Each link of a measuring arm turns about its own length. This part holds the bearing pair and encoder board at the link's root. It must go in and out from the rear of the housing. Distances are from the rear face of the housing's ledge, positive to the rear.
- Ledge: 12 mm thick, 50 mm bore, four M3 threads on a 62 mm circle; the room behind it is 69.5 mm across.
- Bearings: two 17 x 30 x 7 with a 26 mm spacer, from -10 to 30; nut M32 x 1 from 31 to 35.
- Encoder board: 54 mm across, seated at 41.5, three M2 screws on a 48.5 mm circle.
- Encoder disk: 42 mm across, turning with the shaft inside the sleeve, from 37.5 to 38.5.
- Turning shaft: 20 mm across in front of the bearings, with a 42 mm flange at -14.
- Loads: 100 N along the axis, about 20 N across it.
- 1,200 pieces a year.

With only 100 N to carry, the task is to hold the bearings true and stay removable. A flange on four M3 screws does both: 25 N a screw, all reached from the rear.

The flange is 69 mm across and 4 mm thick. In front of it a 49.96 mm pilot, 4 mm long, centres the sleeve in the ledge. A short pilot is enough, because the flange's face squares it. The nose then drops to 35 mm, a 2.5 mm wall round the bearings, and ends at -12, 2 mm short of the turning flange. A shoulder with a 26 mm bore stops the first bearing and clears the shaft.

Towards the rear the sleeve widens to 54 mm to seat the encoder board. It is turned from 6061-T6. Bearing bore and nut thread are cut in one chucking, and the screw holes are drilled in a jig.

The model, in CadQuery:

```python
"""Swivel sleeve.

z runs to the rear from the first bearing's front face; the ledge's rear face is at z = 10.
The heights 62 and 72 are the same two faces in the housing, whose z runs forward: the ledge's rear and the bearing's front.
"""

import cadquery as cq

PITCH = {2: 0.4, 2.5: 0.45, 3: 0.5, 4: 0.7, 5: 0.8, 6: 1, 8: 1.25, 10: 1.5}
CLEARANCE = {2: 2.4, 2.5: 2.9, 3: 3.4, 4: 4.5, 5: 5.5, 6: 6.6, 8: 9}
BEARINGS = {"71903": (17, 21.2, 30, 7), "7005": (25, 32, 47, 12), "6808": (40, 44, 52, 7), "K11008": (110, 115, 126, 8)}  # bore, inner ring, outside, width
EDGE = 0.3
LEAD_IN = 0.5
LEDGE_Z, LEDGE_BORE, SWIVEL_BEARING_Z = (62, 72), 50, 72
SETS = {"base": ("7005", 56), "arm": ("71903", 26), "wrist": ("71903", 16)}  # bearing, spacer length
BOARD_D = {"base": 64, "arm": 54, "wrist": 42}  # encoder boards
BOARD_UP = 11.5


def turned(points):
    """Revolves a half section about the z axis, from (diameter, z) or (diameter, z, chamfer)."""
    corners = [cq.Vector(p[0] / 2, p[1]) for p in points]
    section = []
    for k, (p, here) in enumerate(zip(points, corners)):
        if len(p) == 3:
            back, on = corners[k - 1] - here, corners[(k + 1) % len(corners)] - here
            section += [here + back.normalized() * p[2], here + on.normalized() * p[2]]
        else:
            section.append(here)
    return cq.Workplane("XZ").polyline(section).close().revolve(360, (0, 0, 0), (0, 1, 0))


def stack(kind):
    """Length over both bearings."""
    size, spacer = SETS[kind]
    return 2 * BEARINGS[size][3] + spacer


end, ledge = stack("arm"), SWIVEL_BEARING_Z - LEDGE_Z[0]
outside = BEARINGS[SETS["arm"][0]][2]
m = 32  # ring thread
room = max(BOARD_D["arm"] - 10, 33)
top = end + BOARD_UP

sleeve = turned([
    (26, -2, EDGE),
    (35, -2, EDGE),
    (35, ledge - 4),
    (LEDGE_BORE - 0.04, ledge - 4, 0.6),
    (LEDGE_BORE - 0.04, ledge),
    (69, ledge, EDGE),
    (69, ledge + 4, EDGE),
    (37, ledge + 4),
    (37, end + 3),
    (54, end + 3, EDGE),
    (54, top, EDGE),
    # Inside, from the board's seat down to the shoulder
    (room, top, EDGE),
    (room, end + 5),
    (m, end + 5),
    (m, end + 1),
    (m + 0.4, end + 1),
    (m + 0.4, end - 1),
    (outside, end - 1, LEAD_IN),
    (outside, 0),
    (outside - 4, 0, EDGE),
])

# A blind thread, with its tap drill three pitches deeper
board_seat = cq.Workplane("XY", origin=(0, 0, top))
for d, depth in ((2, 5), (2 - PITCH[2], 5 + 3 * PITCH[2])):
    sleeve = (
        sleeve.copyWorkplane(board_seat)
        .polarArray((BOARD_D["arm"] - 5.5) / 2, 90, 360, 3)
        .hole(d, depth)
    )

sleeve = (
    sleeve.copyWorkplane(cq.Workplane("XY", origin=(0, 0, ledge + 4)))
    .polarArray(62 / 2, 45, 360, 4)
    .hole(CLEARANCE[3], 4)
)

result = sleeve
```
